Two covers meet in the middle of a motor drive's front. Behind their seam a removable cross rail bridges the opening, and the covers' foam seals run from the rail on to the cabinet's rim. This part joins one end of the rail to the rim.

Datum: the joint between rail and rim, and the rail's centre line.

- The front faces of rail and rim must come flush. Both sheets are 1.5 mm thick.
- Rim: two M4 screws from the front, 9 mm outward of the joint, 20.5 mm above and below the centre line. Nobody can hold a nut behind it.
- Rail: a channel open to the rear, flat inside to 28 mm above and below the centre line. A slot that must stay free ends 29 mm inward of the joint.
- Load: the foam presses the rail rearward, with about 40 N at each end.
- 4,000 a year, for both ends.

Rail and rim are equally thick, so one flat plate behind both brings their front faces flush without any adjustment. It is laser cut from 1.5 mm DC01, 43 x 54 mm.

It reaches 25 mm inward of the joint, where it is spot welded to the rail, and stops 4 mm before the slot. Outward it laps the rim by 18 mm. The 54 mm height leaves 1 mm to the rail's bends at top and bottom, so the plate lies flat in the channel.

Two 5.4 mm holes take M4 clinch nuts, since the screws come from the front and the back is out of reach. Their centres lie 6.5 mm from the top and bottom edges, 0.4 mm less than the 6.9 mm usual for these nuts. Unheld, the sheet would bulge there and grip them less. Another 0.4 mm of plate at each edge would cure that, but a latch's cam lies behind the rim only 0.5 mm below the plate, and 0.1 mm would be too little between them. The nuts are therefore pressed in before the plate is welded to the rail, in a nest that holds both edges.

The foam's 40 N acts 9 mm from the screws, which gives 360 N mm there. Less the two holes, the section of 43.2 x 1.5 mm has 16.2 mm³, so the stress is 22 MPa.

The holes are symmetrical about the centre line, so the plate turned by 180° fits the rail's other end.

CAD program (FreeCAD, mm):

```python
"""Rail seat, as it lies at the right end. The joint is at X = 127, the rail's centre line at Y = 0, and Z points to the front."""

import FreeCAD as App
import Part
from FreeCAD import Vector


CLINCH = {3: (4.2, 6.3, 1.5), 4: (5.4, 7.9, 2), 5: (6.4, 8.7, 2), 6: (8.7, 11, 4)}  # hole, body, high
SHEET = 1.5
RAIL_SCREW = (136, 20.5)
EAR_X = 127


def patch(us, vs, radius):
    """A rectangle between two pairs of limits."""
    plate = Part.makeBox(us[1] - us[0], vs[1] - vs[0], SHEET, Vector(us[0], vs[0], 0))
    corners = [e for e in plate.Edges if e.BoundBox.ZLength > SHEET / 2]
    return plate.makeFillet(radius, corners)


def holes(points, diameter):
    return [Part.makeCylinder(diameter / 2, SHEET + 2, Vector(x, y, -1)) for x, y in points]


# Reaches from the cross rail behind the rim, so that the two come flush
half_width = RAIL_SCREW[1] + 6.5  # under the nuts' usual 6.9, so a nest holds both edges during pressing
seat = patch((EAR_X - 25, RAIL_SCREW[0] + 9), (-half_width, half_width), 2)
x, y = RAIL_SCREW
seat = seat.cut(holes([(x, -y), (x, y)], CLINCH[4][0]))

result = seat
Part.show(result)
```
